We need the sealing end of a vacuum gauge's inlet, 4,000 a year. Measure from the crest of its sealing bead, with the gauge above.

The bead presses on a flat metal gasket, 19.8 x 11.2 x 0.7 mm, along a 14.5 mm circle. The fitting's standard fixes a 10.2 mm bore and an 18.8 mm head up to 3.2 mm. A captive nut draws the piece down: its shoulder bears at 5.2 mm, with a 20.1 mm bore below that and a 15.5 mm bore above. The nut must also slide back freely towards the gauge.

At 40 mm an alloy 625 tube, 12.7 mm outside and 10.3 mm inside, is welded on. The gauge hangs on this piece alone, and someone may lean on it with 100 N sideways, 164 mm up. The gas inside carries chlorine or hydrogen fluoride, and nothing may trap it.

A gas-tight metal seal and a clean weld to alloy 625 point to 316L, turned in one piece so that bead and bore run true. The bead has a 0.8 mm radius and stands 0.4 mm proud of the face; it is polished, and the bore electropolished.

The nut pushes on a 19.9 mm collar, 2 mm thick, which has 0.1 mm of play all round in the nut's 20.1 mm bore. Above it the shank is 15.2 mm, so the nut's 15.5 mm bore slides over it.

Over the last 2.5 mm the shank tapers to 12.7 mm. Its wall is then 1.25 mm against the tube's 1.2 mm, so a butt weld can go right through both and leave no crevice. That joint is also the weakest section: 100 N × 124 mm / 114 mm³ = 109 MPa, below the roughly 170 MPa at which annealed 316L yields.

The part in CadQuery (millimetres):

```python
"""Gland. It tapers to the tube's size, and is butt welded to it through the whole wall."""

import cadquery as cq

PORT_BORE, BEAD_D, BEAD_R, BEAD_H = 10.2, 14.5, 0.8, 0.4
HEAD_D, HEAD_H, COLLAR_D, COLLAR_TOP = 18.8, 3.2, 19.9, 5.2
GLAND_D, GLAND_L, TAPER_L = 15.2, 40, 2.5
TUBE_D = 12.7
BEAD_HALF = (BEAD_H * (2 * BEAD_R - BEAD_H)) ** 0.5

result = (
    cq.Workplane("XZ")
    .moveTo(BEAD_D / 2 + BEAD_HALF, BEAD_H)
    .lineTo(HEAD_D / 2, BEAD_H)
    .lineTo(HEAD_D / 2, HEAD_H)
    .lineTo(COLLAR_D / 2, HEAD_H)
    .lineTo(COLLAR_D / 2, COLLAR_TOP)
    .lineTo(GLAND_D / 2, COLLAR_TOP)
    .lineTo(GLAND_D / 2, GLAND_L - TAPER_L)
    .lineTo(TUBE_D / 2, GLAND_L)
    .lineTo(PORT_BORE / 2, GLAND_L)
    .lineTo(PORT_BORE / 2, BEAD_H)
    .lineTo(BEAD_D / 2 - BEAD_HALF, BEAD_H)
    .threePointArc((BEAD_D / 2, 0), (BEAD_D / 2 + BEAD_HALF, BEAD_H))
    .close()
    .revolve(360, (0, 0, 0), (0, 1, 0))
)
```
